A camera's round neck lies in a trough inside a crawler's hull. Design the cap that stops it from sliding out or turning. It must not push the neck sideways, because O-rings further forward centre it.

Take the neck's axis as the datum. The neck is 9.7 mm across, with a flat on top 3.5 mm above the axis and 9 mm long, closed by full-diameter shoulders at both ends. The trough is cut in a block whose top lies 0.5 mm below the axis. The block is 31 mm wide and has an M3 thread 11 mm to each side, in line with the flat's middle. The hull's cover is 8 mm above the axis.

Loads are only O-ring friction and the tug of a hand wiping the lens. It stays dry, at 0 to 40 °C. Make 60 a year.

The loads are small and the piece stays dry, so a print in ASA is enough. It is a constant profile along the neck, printed standing on its end: but for the screw holes, each layer is the whole profile and no support is needed.

The underside has a D-shaped hollow, 10.3 mm across, with its flat 3.6 mm above the axis. That leaves 0.1 mm over the neck's flat, so at its drawn size the clamp bears on the block and does not press on the neck. The neck can still turn less than 2 degrees. But a print can be 0.2 mm out: the clamp may then press the neck down by 0.1 mm, which it must not, or let it turn about 5 degrees. So lay each cap on loose, with the camera in place, before it is screwed down. If an ear stands off the block, file the hollow's flat until both ears lie on it. Then hold the cap down and twist the camera: if it turns visibly, file both ears' undersides a little, and lay the cap on again. A cap fitted in this way stays with its hull, and is tried again whenever the camera is changed.

At 8.6 mm long, the cap drops between the flat's shoulders with 0.2 mm at each end, and these shoulders stop the neck from sliding.

The crown rises to 7.5 mm, just under the cover, which leaves 3.9 mm of plastic above the flat. Two ears, 4 mm thick, take M3 screws whose heads stay below the crown.

CAD program (FreeCAD, mm):

```python
"""Camera clamp. A cap that lies in the flat of the camera's neck: it keeps the camera in and upright, without pushing it off centre. The origin lies on the camera's axis."""

import math

import FreeCAD as App
import Part
from FreeCAD import Vector

CLEAR = {2: 2.4, 2.5: 2.9, 3: 3.4, 4: 4.5}
CAMERA_H = 18.5
NECK_D = 9.7
NECK_FLAT = 3.5
NECK_ROOM = 0.6
CLAMP_W = 9
CLAMP_SCREWS_X = (-11, 11)
CLAMP_CROWN = 7.5
CLAMP_EAR = 4
CLAMP_PLAY = 0.1  # less than a print's scatter, so each cap is tried on its neck and filed to fit
SADDLE_H = 18


def cut(shape, d, depth, places):
    """A plain hole, down from each of the places."""
    for place in places:
        shape = shape.cut(Part.makeCylinder(d / 2, depth, place - Vector(0, 0, depth)))
    return shape


def d_section(d, flat):
    """A round with a flat, which faces +Z."""
    x = math.sqrt((d / 2) ** 2 - flat**2)
    left, right = Vector(-x, 0, flat), Vector(x, 0, flat)
    arc = Part.Arc(right, Vector(0, 0, -d / 2), left)
    return Part.Face(Part.Wire([arc.toShape(), Part.makeLine(left, right)]))


foot = SADDLE_H - CAMERA_H
ear_top = foot + CLAMP_EAR
ear_x = CLAMP_SCREWS_X[1] + CLAMP_W / 2
crown_x = math.sqrt(CLAMP_CROWN**2 - ear_top**2)

ears = Part.makePolygon([
    Vector(-crown_x, 0, ear_top),
    Vector(-ear_x, 0, ear_top),
    Vector(-ear_x, 0, foot),
    Vector(ear_x, 0, foot),
    Vector(ear_x, 0, ear_top),
    Vector(crown_x, 0, ear_top),
])
crown = Part.Arc(
    Vector(crown_x, 0, ear_top),
    Vector(0, 0, CLAMP_CROWN),
    Vector(-crown_x, 0, ear_top),
).toShape()
profile = Part.Face(Part.Wire(ears.Edges + [crown]))
profile = profile.cut(d_section(NECK_D + NECK_ROOM, NECK_FLAT + CLAMP_PLAY)).Faces[0]

half_w = CLAMP_W / 2 - 2 * CLAMP_PLAY
clamp = profile.translated(Vector(0, -half_w, 0)).extrude(Vector(0, 2 * half_w, 0))
clamp = cut(clamp, CLEAR[3], CLAMP_EAR, [Vector(x, 0, ear_top) for x in CLAMP_SCREWS_X])

result = clamp
Part.show(result)
```
